This link joins a knee brace's thigh shell to a sprung plunger and lets the knee bend between them. All heights are above the hinge pin, along the link.
- Hinge pin: 4 mm, in a wrapped bush of 5.5 mm outside diameter that this link carries. The pin lies 2.5 mm behind the shell socket's axis.
- Plunger fork: slot 6.3 mm wide, floor 5 mm below the pin. The link must stop on that floor when straight.
- Full bend, 135°: it stops on a bevel that passes 0.5 mm from the pin's axis.
- Shell socket: 6.1 mm bore from 27.9 mm up; the link's end stands at 62.4. A 3 mm cross pin goes through at 45.9, parallel to the hinge pin.
- A rubber neck grips it from about 10 mm up and wants a smooth 6 mm round.
- Loads: 207 N along it; 190 N square to it at the pin near a right-angle bend; an estimated 4.7 N m sideways. 100,000 cycles, damp.
- 20,000 a year.

Bending decides the steel. 190 N at 27.9 mm gives 5.3 N m at the socket's mouth, or 250 MPa in a 6 mm shank; with the sideways moment it is 7.1 N m and 334 MPa. Mild steel would bend, so I use bolt steel 23MnB4, hardened and zinc plated.

At 20,000 a year the blank is cold headed with a flat tongue, then milled and drilled. The tongue is 6 mm thick, the most the fork takes, to give the bush length against the sideways moment. The eye has a 4.8 mm radius round the 5.5 mm bore. That bore is ground last, since hardening and plating would change it. A flat behind the eye stays as headed and gives the mill its grip.

A heel in front of the eye stands on the fork's floor at straight. The tongue's corners run out in a cone into the round shank, clear of the rubber.

The model, in FreeCAD:

```python
"""Inner rod: the link, with z = 0 at the hinge pin's height and the z axis up the shank.

PIVOT, STRUTS and KINK are places in the whole brace, whose z = 0 is another.
"""

import math
import FreeCAD as App
import Part
from FreeCAD import Vector

PIVOT = (2.5, -0.5)  # y and z of the pivots' line, midway between the struts; it is square to the rods and lies behind them
STRUTS = {"inner": (74, 14), "outer": (-76, 2.5)}  # where the plunger's axis crosses the brace's z = 0, and its lean
KINK = 7  # height at which a rod's axis crosses its plunger's
ROLL = 2  # the thigh shell leans outward by this, with its windows and sockets, and lies so in its mould
FORK_FLOOR = 5  # below the pivot
ROD_D = 6
ROD_TOP = 57.5  # above the kink, which lies 4.85 above the hinge pin; it stands on the floor of its socket
ROD_PIN = 41  # above the kink too
TONGUES = {"inner": (ROD_D, 8), "outer": (4, 8.5)}
RUN_OUT = 35  # half angle of the cone in which the inner tongue's corners run into the shank, clear of the rubber neck
EYE_R = 4.8
EYE_BACK = 4.5  # to a flat behind the eye, which stays as it is headed and is gripped for milling
EYE_BLEND = 2.5
HEEL = (3.5, 1)  # the flat before the pivot that stands on the fork's floor when the knee is straight: length, corner
EYE_OD = 5.5  # its seat is H7, sized last, after hardening and plating
LEAD = 0.4
CROSS_PIN_D = 3  # ISO 8752


def rod_place(name):
    """A thigh socket's frame: z up its rod, the origin in the kink."""
    x, lean = STRUTS[name]
    return App.Placement(Vector(x + KINK * math.tan(math.radians(lean)), 0, KINK), App.Rotation(Vector(0, 1, 0), -ROLL))


def on_pivot_line(frame):
    """Where a frame's z axis comes abreast of the pivots' line."""
    up = App.Rotation(Vector(0, 1, 0), -ROLL).multVec(Vector(0, 0, 1))
    way = frame.Rotation.multVec(Vector(0, 0, 1))
    return frame.Base + way * ((Vector(0, *PIVOT) - frame.Base).dot(up) / way.dot(up))


def eye_place(name):
    """A rod's frame: z up the rod, x along the pivots' line, the origin abreast of its eye."""
    return App.Placement(on_pivot_line(rod_place(name)), App.Rotation(Vector(0, 1, 0), -ROLL))


def above_eye(name, station):
    """A station of a rod, from its eye."""
    return round(station + (rod_place(name).Base - eye_place(name).Base).Length, 2)


def arc(centre, start, end):
    """The shorter arc about a centre."""
    middle = (start - centre) + (end - centre)
    middle.normalize()
    return Part.Arc(start, centre + middle * (start - centre).Length, end).toShape()


def tongue_outline(name):
    """From the side: the eye stands behind the rod, and the heel below it."""
    r, eye, top = ROD_D / 2, Vector(0, PIVOT[0], 0), TONGUES[name][1]
    toe = Vector(0, HEEL[0] - r, -FORK_FLOOR)
    turn = math.degrees(math.acos(EYE_R / (toe - eye).Length))
    rising = App.Rotation(Vector(1, 0, 0), turn).multVec(toe - eye)
    rising.normalize()
    under_eye = eye + rising * EYE_R

    # the flat behind the eye
    half_flat = math.sqrt(EYE_R ** 2 - EYE_BACK ** 2)
    flat_low = eye + Vector(0, EYE_BACK, -half_flat)
    flat_high = eye + Vector(0, EYE_BACK, half_flat)

    # the blend from the eye into the rod
    blend_y = r + EYE_BLEND
    blend_z = math.sqrt((EYE_R + EYE_BLEND) ** 2 - (blend_y - eye.y) ** 2)
    blend = Vector(0, blend_y, blend_z)
    blend_low = eye + (blend - eye) * (EYE_R / (EYE_R + EYE_BLEND))
    blend_high = Vector(0, r, blend_z)

    # the heel's corner
    corner = Vector(0, -r + HEEL[1], -FORK_FLOOR + HEEL[1])
    corner_high = Vector(0, -r, corner.z)
    corner_low = Vector(0, corner.y, -FORK_FLOOR)

    top_back, top_front = Vector(0, r, top), Vector(0, -r, top)
    return Part.Face(Part.Wire([
        arc(eye, under_eye, flat_low),
        Part.LineSegment(flat_low, flat_high).toShape(),
        arc(eye, flat_high, blend_low),
        arc(blend, blend_low, blend_high),
        Part.LineSegment(blend_high, top_back).toShape(),
        Part.LineSegment(top_back, top_front).toShape(),
        Part.LineSegment(top_front, corner_high).toShape(),
        arc(corner, corner_high, corner_low),
        Part.LineSegment(corner_low, toe).toShape(),
        Part.LineSegment(toe, under_eye).toShape(),
    ]))


name = "inner"

outline, r, (thickness, top) = tongue_outline(name), ROD_D / 2, TONGUES[name]
part = outline.translated(Vector(-thickness / 2, 0, 0)).extrude(Vector(thickness, 0, 0))
if name == "inner":
    height = top + FORK_FLOOR
    part = part.common(Part.makeCone(r + height * math.tan(math.radians(RUN_OUT)), r, height, Vector(0, 0, -FORK_FLOOR)))
shank = Part.makeCylinder(r, above_eye(name, ROD_TOP) - top, Vector(0, 0, top))
part = part.fuse(shank).removeSplitter().Solids[0]
part = part.makeChamfer(LEAD, [max(part.Edges, key=lambda e: e.CenterOfMass.z)])
eye_hole = Part.makeCylinder(EYE_OD / 2, 2 * ROD_D, Vector(-ROD_D, PIVOT[0], 0), Vector(1, 0, 0))
pin_hole = Part.makeCylinder(CROSS_PIN_D / 2, 2 * ROD_D, Vector(-ROD_D, 0, above_eye(name, ROD_PIN)), Vector(1, 0, 0))
part = part.cut(eye_hole).cut(pin_hole)

result = part
Part.show(result)
```
